A strap-closed cuff lifts the wearer's upper arm, and this is the cushion inside it. Everything is measured from the cuff's axis. A half-round metal cradle of 54 mm inner radius, 34 mm wide, carries 1 mm of tape and then the cuff's 1 mm outer cloth. A 0.5 mm inner cloth lies against the arm. All round the edge the cuff needs a 5 mm border for sewing, inside an overall width of 108 mm, and it must open at the top for arms of 23 to 36 cm round. The lift is up to 29 N, all day, with sweat, from 0 to 50 °C, and the cuff gets washed. Plan for 1,000 a year.

The metal cradle is only 34 mm wide; on the smallest arm, 73 mm across, it alone would press with 29 / (34 × 73) = 12 kPa. A wider, soft layer lowers that, so the pad takes all the width the sewing border leaves: 98 mm.

It is 4 mm foam sheet, die-cut flat and wrapped into the cuff between 48 and 52 mm radius. That puts it straight behind the outer cloth, and it bends easily to a smaller arm.

Wrapped, it is about 287 mm long and leaves a gap of about 27 mm at the top, where the two flaps open. Their corners are rounded at 35 mm radius and narrow each flap to 52 mm at its end, so no square corner digs into the arm and the edging can follow a smooth curve.

The model, in FreeCAD:

```python
"""Cuff pad."""

import math
import FreeCAD as App
import Part
from FreeCAD import Vector

SIDES = (-1, 1)
CRADLE_R = 54
CUFF_W = 108
CUFF_FOAM_T = 4
CUFF_CLOTH_T = 1
CUFF_HEM = 5
CUFF_GAP = 10
CUFF_CORNER = 40
CRADLE_TAPE_T = 1


def sin(degrees):
    return math.sin(math.radians(degrees))


def cos(degrees):
    return math.cos(math.radians(degrees))


CUFF_R = CRADLE_R - CRADLE_TAPE_T
CUFF_ROUND = 70  # degrees of each flap's rounded corner
CUFF_FOAM_R = CUFF_R - CUFF_CLOTH_T - CUFF_FOAM_T / 2
radius = CUFF_FOAM_R
thickness = CUFF_FOAM_T
inset = CUFF_HEM

corner, half = CUFF_CORNER - inset, CUFF_W / 2 - inset
root = CUFF_GAP + math.degrees((corner * sin(CUFF_ROUND) + inset) / radius)


def section(angle, wide):
    inner, outer = radius - thickness / 2, radius + thickness / 2
    corners = [(inner, -wide), (outer, -wide), (outer, wide), (inner, wide), (inner, -wide)]
    return Part.makePolygon([Vector(r * sin(angle), r * cos(angle), z) for r, z in corners])


wrap = Part.Face(section(-root, half)).revolve(Vector(0, 0, 0), Vector(0, 0, 1), 360 - 2 * root)
flaps = []
for s in SIDES:
    steps = [k * sin(CUFF_ROUND) / 10 for k in range(11)]
    sections = [section(s * (root - math.degrees(corner * u / radius)), half - corner * (1 - math.sqrt(1 - u * u))) for u in steps]
    flaps.append(Part.makeLoft(sections, True, False, False, 8))

result = wrap.multiFuse(flaps).removeSplitter()
Part.show(result)
```
